A hollow motor spindle turns a vacuum nozzle at one end. At its other end it needs a connection to a rotary hose elbow. Design that connection, 200 a year.

Zero is the lid that the spindle comes out of. The spindle is 5 mm outside and 3 mm inside, and ends at 13.5 mm. The elbow has an M5 thread, 3.2 mm long, and seals on its face. The same piece carries a 0.5 mm sheet pointer that passes through a sensor's slot at 8 mm from the lid. The pointer is clamped by a nut, M8 x 0.75 and 5 mm high, and must be free to be set to any angle first. The sensor's body begins 7 mm from the axis.

The motor holds with 0.12 N m at most. The line runs at 0.8 bar below room pressure and must not leak. A technician has to be able to take the piece off.

Everything here is round and threaded, so the coupling is turned from brass bar, which cuts fine threads cleanly.

The spindle slides into a 5 mm bore and stops on the edge of the 4.2 mm drill for the M5 port, which sets its depth. An M3 set screw, 3.3 mm from the spindle's end, holds it and can be undone. At the shaft's surface 0.12 N m is only 48 N. Beyond the screw a groove, 6.6 mm across and 1.3 mm wide, takes an O-ring round the spindle's end, so air can't leak in past the screw hole.

The body is 11 mm across, which leaves 1.5 mm to the sensor. Its shoulder lies 8 mm from the lid and seats the pointer. Above it stands the M8 x 0.75 thread, with a 1.3 mm relief at its root so that the nut closes fully. The lower end is a 7 mm neck with the M5 port.

The model, in CadQuery:

```python
"""Coupling. The lid's face lies at z = -17.5, and the spindle comes out of it toward -z."""

import cadquery as cq

LEAD_IN = 0.3
RING_GROOVE = 0.8
SPINDLE_D = 5
SPINDLE_TAIL = -31
COUPLING_D, COUPLING_TOP, COUPLING_SHOULDER, COUPLING_WAIST, COUPLING_END = 11, -20, -25.5, -32, -36.5
COUPLING_THREAD = 8
COUPLING_RELIEF = 1.3
COUPLING_NECK = 7
PORT_D, PORT_TAP, PORT_DRILL = 5, 4.4, 4.2  # M5 port; the spindle's end stops on the edge of its tap drill
SET_SCREW_Z, SET_SCREW_ANGLE = -27.7, -30
GLAND_D, GLAND_W = SPINDLE_D + 2 * RING_GROOVE, 1.3  # O-ring round the spindle's end, beyond the set screw


def turned(*outline):
    """The half section of a round piece, from (radius, z) corners."""
    return cq.Workplane("XZ").polyline(outline).close()


SET_SCREW = (
    cq.Workplane("YZ", origin=(SPINDLE_D / 2 + 3, 0, SET_SCREW_Z))
    .circle(3 / 2)
    .extrude(8 / 2, both=True)
    .rotate((0, 0, 0), (0, 0, 1), SET_SCREW_ANGLE)
)


def coupling_outline():
    body, neck, thread = COUPLING_D / 2, COUPLING_NECK / 2, COUPLING_THREAD / 2
    return [
        (neck - LEAD_IN, COUPLING_END),
        (neck, COUPLING_END + LEAD_IN),
        (neck, COUPLING_WAIST),
        (body - LEAD_IN, COUPLING_WAIST),
        (body, COUPLING_WAIST + LEAD_IN),
        (body, COUPLING_SHOULDER),
        (thread - 0.5, COUPLING_SHOULDER),
        (thread - 0.5, COUPLING_SHOULDER + COUPLING_RELIEF),
        (thread, COUPLING_SHOULDER + COUPLING_RELIEF),
        (thread, COUPLING_TOP - 0.5),
        (thread - 0.5, COUPLING_TOP),
    ]


coupling = (
    turned(
        *coupling_outline(),
        (SPINDLE_D / 2, COUPLING_TOP),
        (SPINDLE_D / 2, SPINDLE_TAIL + GLAND_W),
        (GLAND_D / 2, SPINDLE_TAIL + GLAND_W),
        (GLAND_D / 2, SPINDLE_TAIL),
        (PORT_DRILL / 2, SPINDLE_TAIL),
        (PORT_DRILL / 2, COUPLING_END + PORT_TAP),
        (PORT_D / 2, COUPLING_END + PORT_TAP),
        (PORT_D / 2, COUPLING_END),
    )
    .revolve(360, (0, 0, 0), (0, 1, 0))
    .cut(SET_SCREW)
)

result = coupling
```
